- Side wall of a lift-out basket that keeps grains over 3 mm out of a vacuum pump.
- Datum: the body's inlet face, on the inlet axis; depths run downward.
- Above: a flange ring of 102 mm outside and 90 mm bore, whose underside lies 1.6 mm deep. The wall hangs from it.
- Below: a disc 93.6 mm in diameter and 0.8 mm thick closes the basket.
- The body surrounds it with a 96 mm bore down to 33 mm. Beneath that is an open chamber with its floor at 135 mm and its nearest wall 54 mm from the axis.
- Gas: about 70 L/s, passing from inside to outside. The open area should exceed that of the 90 mm inlet.
- Damp gas and oil mist; washed regularly.
- 400 needed each year.

Damp gas and washing rule out bare steel, so the sleeve is 304 sheet, 0.8 mm thick. It is slotted flat on a turret punch, rolled to 93.6 mm and welded along one seam. The slots need no tool of their own shape beyond a standard punch.

The height is 130 mm. With the floor disc the basket ends 132.4 mm deep, 2.6 mm above the chamber's floor.

The slots are 2 mm wide, which stops 3 mm grains, and 28 mm long. Three rows of 59 give 177 x 56 = 9,900 mm², against 6,360 mm² for the inlet. The sixtieth column is left plain for the seam.

The top 34 mm has no slots. There the body's bore stands only 1.2 mm away, so openings would pass little gas. The first row begins 35.6 mm deep, just below the end of that bore.

The part in build123d (millimetres):

```python
"""Strainer. The slotted sleeve of a basket, which lifts out with what it has caught.

Its lower end stands on z = 0, which lies 131.6 mm below the body's inlet face, and z points up along the inlet axis.
"""

from build123d import *

STRAINER_D, STRAINER_H, STRAINER_T, STRAINER_SEAM = 93.6, 130, 0.8, 0.2
STRAINER_SLOT, STRAINER_ROWS, STRAINER_COLUMNS = (2, 28), (20, 51, 82), 60  # open for 1.5 times the bore
CUT = Mode.SUBTRACT
HERE = Location()


def pad(place, size, z0, z1, radius=0, at=((0, 0),), mode=Mode.ADD):
    """A rectangular pad or pocket on a face."""
    with BuildSketch(Plane(place).offset(z0)) as sketch:
        with Locations(*at):
            RectangleRounded(*size, radius) if radius else Rectangle(*size)
    extrude(sketch.sketch, z1 - z0, mode=mode)


def tube(bore, d, length):
    with BuildPart() as ring:
        with BuildSketch():
            Circle(d / 2)
            Circle(bore / 2, mode=CUT)
        extrude(amount=length)
    return ring.part


pitch = 360 / STRAINER_COLUMNS
with BuildPart() as strainer:
    add(tube(STRAINER_D - 2 * STRAINER_T, STRAINER_D, STRAINER_H))
    pad(HERE, (STRAINER_D, STRAINER_SEAM), 0, STRAINER_H, at=[(STRAINER_D / 2, 0)], mode=CUT)  # welded seam
    with Locations(*[(0, 0, z) for z in STRAINER_ROWS]), PolarLocations(STRAINER_D / 2, STRAINER_COLUMNS - 1, pitch, 360 - pitch):
        Box(4 * STRAINER_T, *STRAINER_SLOT, mode=CUT)

result = strainer.part
```
